Each rotor of a toy quadcopter turns on a steel shaft in two bearings, one above its gear and one below. We need one bearing that serves in both places.

- Seat: a 4.4 mm hole in a plastic moulding. The lower one is blind, 3.5 mm deep from its mouth; the upper one goes through a 1.4 mm wall into the open. Their size varies a little from mould to mould.
- Shaft: 1.5 mm, stainless steel, up to 7,400 rpm.
- The gear's hub, acetal and 3.7 mm across at its end, runs against the upper bearing with 0.8 N at full throttle: the rotor's lift, 0.4 N, and as much again from the motor's pinion, which pushes the gear up. This running face must stand 0.8 mm out from the mouth, as it sets the gear's height. In hover, at 5,800 rpm, the load is 0.5 N.
- Side load from the gear: about 1 N at most.
- No lubricant, no service, dry air.
- 2,400,000 a year, so pennies matter.

A load of 1 N over 1.5 x 4.2 mm is 0.16 MPa, and the shaft's surface moves at only 0.6 m/s. That is light enough for dry nylon on steel, so a moulded PA6 bush does the work of a ball bearing at a fraction of the price.

The running face has the harder work. Between the bore's chamfer, 2.25 mm across, and the hub's edge it has 6.8 mm², so 0.8 N is 0.12 MPa. At 1.2 m/s that makes 0.14 MPa m/s, and dry nylon bears only about 0.1 without pause. That is on steel; an acetal hub carries off less heat, so here it bears less. Hover comes to 0.07. So plain PA6 misses the need: full throttle held for minutes may overheat and wear the face, and even hover is not sure. The bush must be moulded in PA6 filled with PTFE, which bears several times as much. It weighs under 0.1 g, so the dearer plastic adds less than a penny. It must be tried against the acetal hub, in hover and at full throttle, before it is released.

The bore is 1.65 mm, which leaves 0.15 mm for moulding scatter and for nylon's swelling in damp air. A flange, 5.6 mm across and 0.8 mm thick, rests on the seat's mouth and gives the gear's hub its running face.

The body is 4.3 mm across, looser than its hole. Six narrow ribs bring it to 4.5 mm, and they crush as it is pressed in. So it centres itself in holes that vary, and its bore is squeezed less than by a full press fit. Chamfers lead in both the bush and the shaft. The gear beside it keeps it from backing out.

The part in build123d (millimetres):

```python
"""Bush. Six crush ribs centre it in its seat. The gear keeps it in.

z = 0 is the running face. The seat's mouth is at z = 0.8, and the body points up from there.
"""

import math
from build123d import *

DRAFT = 0.6
RIB_PRESS = 0.1
BUSH_D, BUSH_BORE, BUSH_LENGTH, BUSH_FLANGE_D, BUSH_FLANGE = 4.4, 1.65, 4.2, 5.6, 0.8


def tan(degrees):
    return math.tan(math.radians(degrees))


def rect(x0, x1, y0, y1, radius=0):
    return [(x0, y0, radius), (x1, y0, radius), (x1, y1, radius), (x0, y1, radius)]


def outline(corners, inset=0.0, z=0.0):
    """A closed outline through corners (x, y) or (x, y, radius), drawn in by inset."""
    points = [Vector(c[0], c[1], z) for c in corners]
    turn = math.copysign(1, sum(a.cross(b).Z for a, b in zip(points, points[1:] + points[:1])))
    spans = []
    for k, (corner, point) in enumerate(zip(corners, points)):
        come, go = (point - points[k - 1]).normalized(), (points[(k + 1) % len(points)] - point).normalized()
        inward = Vector(0, 0, turn).cross(come + go) / (1 + come.dot(go))
        point, convex = point + inward * inset, math.copysign(1, come.cross(go).Z * turn)
        if len(corner) < 3 or not corner[2]:
            spans.append([point])
            continue
        radius = max(corner[2] - convex * inset, 0.15)
        leg = radius * abs(come.cross(go).Z) / (1 + come.dot(go))
        spans.append([point - come * leg, point + (inward - inward.normalized()) * radius * convex, point + go * leg])
    edges = []
    for span, following in zip(spans, spans[1:] + spans[:1]):
        edges += [Edge.make_three_point_arc(*span)] if len(span) == 3 else []
        edges.append(Edge.make_line(span[-1], following[0]))
    return Wire(edges)


def drafted(corners, z0, z1, draft=DRAFT, inset=0.0, past=0.0, plane=Plane.XY):
    """An extrusion that has its outline at z0 and narrows toward z1. It starts `past` before z0."""
    start = z0 - math.copysign(past, z1 - z0)
    ends = [outline(corners, inset - past * tan(draft), start), outline(corners, inset + abs(z1 - z0) * tan(draft), z1)]
    return Solid.make_loft([plane * end for end in ends], ruled=True)


def turned(profile, at=(0, 0, 0)):
    """A profile of (radius, z), revolved."""
    with BuildPart() as part:
        with BuildSketch(Plane.XZ):
            Polygon(*profile, align=None)
        revolve(axis=Axis.Z)
    return Pos(*at) * part.part.solid()


bore, seat, rib = BUSH_BORE / 2, (BUSH_D - RIB_PRESS) / 2, (BUSH_D + RIB_PRESS) / 2
with BuildPart() as bush:
    with BuildSketch(Plane.XZ):
        Polygon((bore + 0.3, 0), (BUSH_FLANGE_D / 2, 0), (BUSH_FLANGE_D / 2, BUSH_FLANGE), (seat, BUSH_FLANGE), (seat, BUSH_LENGTH - 0.7), (seat - 0.3, BUSH_LENGTH),
                (bore, BUSH_LENGTH), (bore, 0.3), align=None)
    revolve(axis=Axis.Z)
    ring = turned([(seat - 0.3, BUSH_FLANGE), (rib, BUSH_FLANGE), (rib, BUSH_LENGTH - 1.3), (seat - 0.1, BUSH_LENGTH - 0.7), (seat - 0.3, BUSH_LENGTH - 0.7)])
    with PolarLocations(0, 6):
        add(ring & drafted(rect(0, BUSH_D, -0.35, 0.35), 0, BUSH_LENGTH))

result = bush.part
```
